Design the sliding ring that locks a pickup's axle gear to its wheel housing. It carries 1,200 Nm both ways and shifts 6 mm. Zero is its outboard face, which enters the gear; measure inboard.

Gear: 35 involute teeth, module 1.5, 20°, 2.06 mm thick on the pitch circle, 55.5 mm over the tips and 48.75 mm over the roots. Free, it is 1.3 mm clear; locked, it overlaps by 4.7 mm. Tooth may meet tooth, and the ring should then find a gap easily.

Aluminium housing: 18 grooves, 6 mm wide and 69.5 mm across, between ribs with a 64 mm bore. Locked, the ribs run from 2.2 to 18.7 mm. Three grooves, 120° apart, hold a retainer's arms from 32.5 mm radius outwards; its claws hook under the outboard face from 28.5 mm radius.

A spring, 57 mm outside and of 2.8 mm wire, pushes at 6 mm with up to 48 N. The retainer's flange is at 23.2 mm.

Greased, 30,000 a year.

Internal teeth, outside keys and a spring pocket can all be pressed in one stroke, so this is sintered steel, hardened.

The body is 63 mm across, inside the ribs and the retainer's arms. Fifteen keys, 5.7 mm wide and 69 mm across, fill the free grooves. A height of 16 mm keeps 13.8 mm of key on the ribs when locked: 1,200,000 / (15 x 2.1 x 13.8 x 33) = 84 MPa, which an aluminium housing can bear.

The internal teeth are 6 mm long, more than the 4.7 mm overlap. Above them a recess, 59 mm wide and 10 mm deep, takes the spring and leaves a 2 mm wall.

Tooth spaces are 2.86 mm wide on the pitch circle, 0.8 mm more than the gear's teeth. The outboard ends of the teeth slope at 35° over 0.6 mm, so that a tooth landing on another's edge tends to slide into the gap. The gear's teeth end flat: a tooth landing squarely on one, about four times in ten, stays there under the spring until gear and housing have turned by up to 5° against each other.

The part in FreeCAD (millimetres):

```python
"""Clutch ring."""

from math import acos, cos, degrees, pi, radians, sin, tan
import FreeCAD as App
import Part
from FreeCAD import Vector

GROOVES = 18
GEAR_MODULE = 1.5
GEAR_TEETH = 35
ROOT_R = 0.5
POINT_ANGLE, POINT_H, POINT_LAND = 35, 0.6, 0.3  # pointed ends of the teeth
ARMS = 3
CLUTCH_D, CLUTCH_H, DOG_D, DOG_W, DOG_R, RECESS_D, RECESS_H = 63, 16, 69, 5.7, 0.5, 59, 10
RING_BACKLASH = 0.5
GEAR_D = GEAR_MODULE * (GEAR_TEETH + 2)
RING_TIP_D, RING_ROOT_D = GEAR_D - 3.8 * GEAR_MODULE, GEAR_D + GEAR_MODULE / 2
ARM_ANGLES = [90 + 360 / ARMS * i for i in range(ARMS)]
ORIGIN, Z_AXIS = Vector(0, 0, 0), Vector(0, 0, 1)


def polar(r, angle):
    return Vector(r * cos(radians(angle)), r * sin(radians(angle)), 0)


def slope(angle):
    return tan(radians(angle))


def toothed(module, teeth, root_d, tip_d, height, extra=0):
    """A wheel of 20 degree involute teeth, each thicker by extra on the pitch circle."""
    pitch_r = module * teeth / 2
    base_r = pitch_r * cos(radians(20))

    def flank(r, side, turn):
        roll = acos(min(base_r / r, 1))
        half = (pi * module / 2 + extra) / (2 * pitch_r) + slope(20) - radians(20) - tan(roll) + roll
        return polar(r, turn + side * degrees(half))

    radii = root_d / 2, (root_d + tip_d) / 4, tip_d / 2
    pitch = 360 / teeth
    edges = []
    for i in range(teeth):
        rise, fall = ([flank(r, side, i * pitch) for r in radii] for side in (-1, 1))
        following = flank(radii[0], -1, (i + 1) % teeth * pitch)
        edges += [
            Part.Arc(rise[0], rise[1], rise[2]).toShape(),
            Part.Arc(rise[2], polar(tip_d / 2, i * pitch), fall[2]).toShape(),
            Part.Arc(fall[2], fall[1], fall[0]).toShape(),
            Part.Arc(fall[0], polar(root_d / 2, (i + 0.5) * pitch), following).toShape(),
        ]
    return Part.Face(Part.Wire(edges)).extrude(Vector(0, 0, height))


def clutch_teeth():
    """The hole that slides over the gear's teeth, with room at tips, roots and flanks."""
    return toothed(GEAR_MODULE, GEAR_TEETH, RING_TIP_D, RING_ROOT_D, CLUTCH_H, RING_BACKLASH)


def clutch_body():
    dogs = [a for a in range(180 // GROOVES, 360, 360 // GROOVES) if a not in ARM_ANGLES]
    dog = Part.makeBox(DOG_W, DOG_W, CLUTCH_H, Vector(DOG_D / 2 - DOG_W, -DOG_W / 2, 0))
    # the seam of the round body lies inside the first dog
    body = Part.makeCylinder(CLUTCH_D / 2, CLUTCH_H).rotated(ORIGIN, Z_AXIS, dogs[0])
    body = body.multiFuse([dog.rotated(ORIGIN, Z_AXIS, a) for a in dogs]).removeSplitter()
    # the dogs' corners
    return body.makeFillet(DOG_R, [e for e in body.Edges if e.BoundBox.ZLength > CLUTCH_H / 2])


def funnel_outline(grow, z):
    """Corners of the funnel at height z, grown outwards on all sides."""
    half = (pi * GEAR_MODULE / 2 + RING_BACKLASH + POINT_LAND) / 2 + grow / cos(radians(20))
    ends = RING_TIP_D / 2 - POINT_LAND - grow, RING_ROOT_D / 2 + POINT_LAND + grow
    flank = [(r, half + (GEAR_MODULE * GEAR_TEETH / 2 - r) * slope(20)) for r in ends]
    return [Vector(x, -y, z) for x, y in flank] + [Vector(x, y, z) for x, y in flank[::-1]]


# a funnel into each tooth space points the teeth, and leaves a land along their flanks for the punch
bottom = funnel_outline(POINT_H / slope(POINT_ANGLE), 0)
top = funnel_outline(0, POINT_H)
sides = [[bottom[i - 1], bottom[i], top[i], top[i - 1]] for i in range(4)]
faces = [Part.Face(Part.makePolygon(p + p[:1])) for p in [bottom[::-1], top] + sides]
funnel = Part.Solid(Part.Shell(faces))

recess_z = CLUTCH_H - RECESS_H
recess = Part.makeCone(RECESS_D / 2 - ROOT_R, RECESS_D / 2, ROOT_R, Vector(0, 0, recess_z)).fuse(
    Part.makeCylinder(RECESS_D / 2, RECESS_H - ROOT_R, Vector(0, 0, recess_z + ROOT_R))
)

ring = clutch_body().cut(clutch_teeth()).cut(recess)
for i in range(GEAR_TEETH):
    ring = ring.cut(funnel.rotated(ORIGIN, Z_AXIS, i * 360 / GEAR_TEETH))

result = ring
Part.show(result)
```
